This is the outer arm of a palletizing robot, swung by a rod at its tail. All positions are from the elbow axis and the arm's middle plane. The elbow turns on two taper roller bearings, 55 × 100 × 22.75 mm, between fork faces 96 mm either side; an M20 tie rod along the elbow axis preloads the bearings. The wrist's pressed shaft, 48 and 46 mm, lies 1,350 mm ahead, between sides 78 mm from the middle. The rod, 69.8 mm wide with washers, turns on a 50 mm shaft 500 mm behind. Load and wrist weigh 235 kg; peak drive torque is 10.7 kN m. The arm folds to 20° from the lower arm, whose front edge stands 128 mm ahead of its pivot line at 200 mm from the elbow, and 192 mm at 720 mm. One degree past that fold, a stop buffer on this edge meets the arm's underside, about 360 mm ahead of the elbow. A 19 mm cable bundle must run from elbow to wrist under cover, in two clamps, each held by two M6 screws 42 mm apart. The yearly need is 1,000; low cost matters more than the last kilogram, and it is washed down.

A closed box is stiff for its weight and hides the cables, so I cast the arm hollow in ductile iron, which is cheaper than aluminium at this size. It is 146 mm wide with 11 mm walls. Slots through both sides carry the core and let hands reach the cables.

The underside is hollowed in a long arc, which makes room for the lower arm's front edge when the arms fold. The box rises over it instead: 390 mm ahead of the elbow it is about 175 mm deep. Peak torque there gives 7.6 kN m and about 24 MPa.

At the elbow the housings widen to 180 mm, 6 mm clear of the fork on each side, and the bearing seats stand 110 mm apart. The nose is 150 mm wide. Its two bores are stepped, 48 and 46 mm, so the shaft's far end passes freely before it is pressed.

The tail is a fork with a 70 mm gap. All three pivots are bored from both sides.

CAD program (build123d, mm):

```python
"""Upper arm."""

import math
from collections import namedtuple
from functools import cache
from build123d import *

UPPER_ARM = 1350
CRANK_THROW = 500
TIGHT = 0.02  # N7: off the bore that holds a bearing's outer ring
DRAFT, STOCK = 0.025, 3
EDGE_BREAK, CAST_BREAK = 0.5, 1.5  # on the cut edges, and the edges of cored windows, that a hand meets
UPPER_OUTLINE = [(-CRANK_THROW, 0, 66), (-345, -95, -110), (0, 75, 75), (390, -520, -605), (UPPER_ARM, 0, 54), (-50, -3010, 3300), (-70, 110, 183)]
UPPER_HALF, UPPER_WALL, UPPER_EDGE, ELBOW_HALF = 73, 11, 22, 90
UPPER_SLOTS, UPPER_SLOT_WIDE = [((0, 222), (175, 203)), ((450, 166), (615, 139))], 62
UPPER_CLAMPS, UPPER_SLOPE = [(362, 180), (1138, 42)], 10
ROD_GAP = 70
ROD_FORK = 150
COARSE = {3: 0.5, 4: 0.7, 5: 0.8, 6: 1, 8: 1.25, 10: 1.5, 12: 1.75, 16: 2, 20: 2.5, 24: 3}  # ISO 261
FLIP = Rot(180, 0, 0)
CUT = Mode.SUBTRACT
Cut = namedtuple("Cut", "kind places size depth inner reach pitch lead", defaults=(0, 0, 0, 0.8))


def side(way, y, at=(0, 0)):
    """A place at (x, z) on a face that looks left (way 1) or right (-1), y from the middle plane."""
    return Plane((at[0], way * y, at[1]), x_dir=(1, 0, 0), z_dir=(0, way, 0)).location


def facing(point, way, x=None):
    return Plane(point, x_dir=x, z_dir=way).location


def lift(z):
    return Pos(0, 0, z)


def grid(place, xs, ys):
    return [place * Pos(x, y) for x in xs for y in ys]


def both(size):
    return -size / 2, size / 2


def tap_drill_depth(cut):
    return cut.depth + 2 * (cut.pitch or COARSE[cut.size])


def turned(outside, bore=()):
    """A solid of revolution about z from rows of (diameter, z), both with z rising."""
    low, high = outside[0][1], outside[-1][1]
    inner = [(d / 2, z) for d, z in bore]
    if not bore or bore[0][1] > low:
        inner = [(0, low), *([(0, bore[0][1])] if bore and bore[0][0] else []), *inner]
    if not bore or bore[-1][1] < high:
        inner = [*inner, *([(0, bore[-1][1])] if bore and bore[-1][0] else []), (0, high)]
    with BuildPart() as body:
        with BuildSketch(Plane.XZ):
            Polygon(*[(d / 2, z) for d, z in outside], *inner[::-1], align=None)
        revolve(axis=Axis.Z)
    return body.part


def drill_point(d):
    return d / 2 * math.tan(math.radians(20))


def machine(cuts):
    """Takes a machining table out of the piece that is being built."""
    tools = []
    for cut in cuts:
        d, deep = cut.size, cut.depth
        if cut.kind in ("pad", "slot"):
            with BuildSketch() as pad:
                RectangleRounded(*d, cut.inner - 0.01)
            tool = Solid.extrude(pad.face(), (0, 0, deep + 1))
        elif cut.kind == "face":
            tool = turned([(d, 0), (d, deep + 1)])
        elif cut.kind == "groove":
            tool = tube(d + cut.inner, d - cut.inner, -deep, 1)
        elif cut.kind == "undercut":
            tool = tube(d, 0, -deep, cut.inner - deep)
        elif cut.kind == "lead":
            tool = turned([(d - 2, -deep - 1), (d + 2 * deep, 0)])
        elif cut.kind == "rim":
            tool = turned([(d + 2, -deep - 0.5), (d + 2, 1)], [(d + 1, -deep - 0.5), (d - 2 * deep - 2, 1)])
        elif cut.kind == "bore" and cut.lead:
            tool = turned([(d, -deep), (d, -cut.lead), (d + 2 * cut.lead, 0)])
        elif cut.kind in ("bore", "recess", "ream"):
            tool = turned([(d, -deep), (d, 1)])
        elif cut.kind == "drill":
            tool = turned([(0.02, -deep - drill_point(d)), (d, -deep), (d, 2)])
        else:
            core, end = d - (cut.pitch or COARSE[d]), tap_drill_depth(cut)
            tool = turned([(0.02, -end - drill_point(core)), (core, -end), (core, -deep), (d, -deep), (d, 2)])
        tools += [tool.moved(place) for place in cut.places]
    if tools:
        add(tools, mode=CUT)


def belt(circles, inset=0):
    """The outline of a band laid anticlockwise round circles (x, y, radius); it runs inside those of negative radius."""
    circles, spans, edges = [(Vector(x, y), r - inset) for x, y, r in circles], [], []
    for (a, ra), (b, rb) in zip(circles, circles[1:] + circles[:1]):
        angle = math.atan2((b - a).Y, (b - a).X) - math.acos((ra - rb) / (b - a).length)
        spans.append(angle)
    on = lambda circle, angle: circle[0] + Vector(math.cos(angle), math.sin(angle)) * circle[1]
    for k, circle in enumerate(circles):
        sweep = (spans[k] - spans[k - 1]) % math.tau - math.tau * (circle[1] < 0)
        edges.append(Edge.make_three_point_arc(*(on(circle, spans[k - 1] + sweep * t) for t in (0, 0.5, 1))))
        edges.append(Edge.make_line(on(circle, spans[k]), on(circles[(k + 1) % len(circles)], spans[k])))
    return Wire(edges)


def slab(circles, low, high, widest=None, edges=(0, 0), plane=Plane.XY, draft=DRAFT):
    """A cast plate with a belt's outline between two levels of a plane, drafted away from its widest level, with rounded edges."""
    widest = (low + high) / 2 if widest is None else widest
    levels = sorted({low, high, min(max(widest, low), high)})
    body = Solid.make_loft([belt(circles, abs(z - widest) * draft).moved(lift(z)) for z in levels], ruled=True)
    for z, radius in zip((low, high), edges):
        if radius:
            body = body.fillet(radius, [e for e in body.edges() if abs(e.center().Z - z) < 1e-3])
    return body.moved(plane.location)


def cheek(circles, y0, y1, widest=None, edges=(0, 0), draft=DRAFT):
    """A slab with an outline in (x, z), from y0 to y1."""
    (y0, e0), (y1, e1) = sorted(zip((y0, y1), edges))
    return slab(circles, -y1, -y0, None if widest is None else -widest, (e1, e0), Plane.XZ, draft)


def oblong(x0, x1, y0, y1, r):
    return [(x0 + r, y0 + r, r), (x1 - r, y0 + r, r), (x1 - r, y1 - r, r), (x0 + r, y1 - r, r)]


def boss(place, d, length, edge=3, draft=DRAFT):
    """A drafted round boss, d across at its face, that reaches back by length."""
    body = turned([(d + 2 * length * draft, -length), (d, 0)]).solid()
    return (body.fillet(edge, [body.edges().sort_by(Axis.Z)[-1]]) if edge else body).moved(place)


def blend(body, radius):
    """Joins a body to the casting that is being built, with a fillet where they meet."""
    add(body)
    fillet(edges(Select.NEW), radius)


def barrel(at, d, y0, y1, widest=0, edge=3):
    """A cast hub along y, drafted both ways from its widest level."""
    grow = 2 * DRAFT * max(y1 - widest, widest - y0)
    body = turned([(d, y0), (d + grow, widest), (d, y1)]).solid()
    rims = [e for e in body.edges().filter_by(GeomType.CIRCLE) if abs(e.radius - d / 2) < 1e-3]
    return (body.fillet(edge, rims) if edge else body).moved(side(1, 0, at))


def tube(outer, inner, low, high):
    return turned([(outer, low), (outer, high)], [(inner, low), (inner, high)] if inner else ())


def spin(degrees):
    return Rot(0, 0, degrees)


TAIL = (-CRANK_THROW, 0)
NOSE = (UPPER_ARM, 0)
SIDES = (1, -1)
CLAMP_PITCH = 42
ROD_FORK_FACES = [side(way, ROD_FORK / 2, TAIL) for way in SIDES]
ROD_LOCK = facing((-CRANK_THROW - 68, -52, 0), (-1, 0, 0))
ROD_FORK_CUTS = [  # the tail's outer faces, shaft bores and gap
    Cut("face", ROD_FORK_FACES, 84, STOCK + 2, 40),
    Cut("bore", ROD_FORK_FACES, 50, 45, 41),
    Cut("slot", [Pos(-CRANK_THROW, 0, 43) * FLIP], (106, ROD_GAP), 86, 10, 26),
]


def rod_fork_bosses():
    return [barrel(TAIL, 78, *sorted((way * (ROD_GAP / 2 - STOCK), way * (ROD_FORK / 2 + STOCK))), way * 45, 0) for way in SIDES]


ELBOW_FACES = [side(way, ELBOW_HALF) for way in SIDES]
NOSE_FACES = [side(way, UPPER_HALF + 2, NOSE) for way in SIDES]
UPPER_CLAMP_SEATS = [side(1, UPPER_WALL - UPPER_HALF, at) * spin(UPPER_SLOPE) for at in UPPER_CLAMPS]
UPPER_CLAMP_SCREWS = [q for p in UPPER_CLAMP_SEATS for q in grid(p * lift(2 - UPPER_WALL) * FLIP, [0], both(CLAMP_PITCH))]
ELBOW_BEARING_Y, NOSE_BORES = 55, (48, 46)  # stepped, so that the wrist shaft's seal lands pass them freely
UPPER_ARM_CUTS = [
    Cut("face", ELBOW_FACES, 160, STOCK, 85),
    Cut("bore", ELBOW_FACES, 100 - TIGHT, ELBOW_HALF - ELBOW_BEARING_Y, 86),
    Cut("face", NOSE_FACES, 76, STOCK, 30),
    *[Cut("bore", [face], d, 50, 35) for face, d in zip(NOSE_FACES, NOSE_BORES)],
    Cut("rim", ELBOW_FACES, 150, EDGE_BREAK),
    Cut("rim", NOSE_FACES, 70, EDGE_BREAK),
    Cut("face", UPPER_CLAMP_SCREWS, 20, 4),
    Cut("drill", UPPER_CLAMP_SCREWS, 6.6, 12, reach=20),
    *ROD_FORK_CUTS,
    Cut("rim", ROD_FORK_FACES, 78, EDGE_BREAK),
]
UPPER_ARM_HOLES = [Cut("tap", [ROD_LOCK], 10, 48)]


@cache
def upper_arm_skin():
    with BuildPart() as arm:
        add(cheek(UPPER_OUTLINE, -UPPER_HALF, UPPER_HALF, edges=(UPPER_EDGE, UPPER_EDGE)))
        for way in SIDES:  # the elbow's bearing housings, with their haunches
            blend(cheek([(0, 0, 82), (250, 110, 14), (10, 100, 40)], way * 42, way * (UPPER_HALF + 8), way * 42, (6, 7)), 8)
            blend(boss(side(way, ELBOW_HALF + STOCK), 150, 20, 2), 5)
            add(boss(side(way, UPPER_HALF + 2 + STOCK, NOSE), 70, 15, 0))
        add(barrel((0, 0), 56, -50, 50, edge=0))  # closes the grease room round the tie rod
        beads = [[(*end, UPPER_SLOT_WIDE / 2 + 11) for end in ends] for ends in UPPER_SLOTS] + [[(p.position.X, p.position.Z, 17) for p in UPPER_CLAMP_SCREWS[2:]]]
        add(rod_fork_bosses() + [cheek(bead, -UPPER_HALF - 2, UPPER_HALF + 2, edges=(1.5, 1.5)) for bead in beads])
    return arm.part


def upper_slot(ends):
    """Through both walls, chamfered at its mouths, with the core's prints."""
    face, r = UPPER_HALF + 2, UPPER_SLOT_WIDE / 2
    half = [(face - CAST_BREAK, r), (face, r + CAST_BREAK), (face + 33, r + CAST_BREAK - 1)]
    rows = [*[(-y, size) for y, size in half[::-1]], (0, r + 2), *half]
    return Solid.make_loft([belt([(*end, size) for end in ends]).moved(Plane.XZ.offset(y).location) for y, size in rows], ruled=True)


@cache
def upper_arm_room():
    inside = [(-340, 78, 48), *[(x, z, r - UPPER_WALL) for x, z, r in UPPER_OUTLINE[2:]]]
    with BuildPart() as room:
        add(cheek(inside, UPPER_WALL - UPPER_HALF, UPPER_HALF - UPPER_WALL, edges=(12, 12)))
        add(cheek([(UPPER_ARM - 95, -50, 40), (UPPER_ARM + 70, -70, 50), (UPPER_ARM + 70, 0, 30), (UPPER_ARM - 60, 0, 30)], -36, 36, edges=(20, 20)))  # the cables leave under the nose
        add(slab(oblong(-185, -32, -36, 36, 34), -45, 50, draft=0))  # and enter behind the elbow
        for way in SIDES:
            add(boss(side(-way, -42), 140, 40, 6), mode=CUT)
            add(boss(side(-way, -38, NOSE), 92, 40, 4), mode=CUT)
        add(barrel((0, 0), 56, -50, 50, edge=0), mode=CUT)
        add([upper_slot(ends) for ends in UPPER_SLOTS])
    return room.part


@cache
def upper_arm_cores():
    half = [(30, 0), (30, 46), (62, 46), (64, 51), (90, 51), (86, 120)]
    fork = [(-588, -98, 12), (-340, -98, 12), (-345, 0, 12), (-362, 76, -50), (-424, 158, 12), (-588, 158, 12)]
    gap = cheek(fork, -ROD_GAP / 2 - STOCK, ROD_GAP / 2 + STOCK).cut(*rod_fork_bosses())
    return [turned([(d, -z) for d, z in half[:0:-1]] + half[1:]).moved(side(1, 0)), gap + barrel(TAIL, 40, -105, 105, edge=0), upper_arm_room() + barrel(NOSE, 34, -105, 105, edge=0)]


with BuildPart() as arm:
    add(upper_arm_skin())
    add(upper_arm_cores(), mode=CUT)
    machine(UPPER_ARM_CUTS + UPPER_ARM_HOLES)

result = arm.part
```
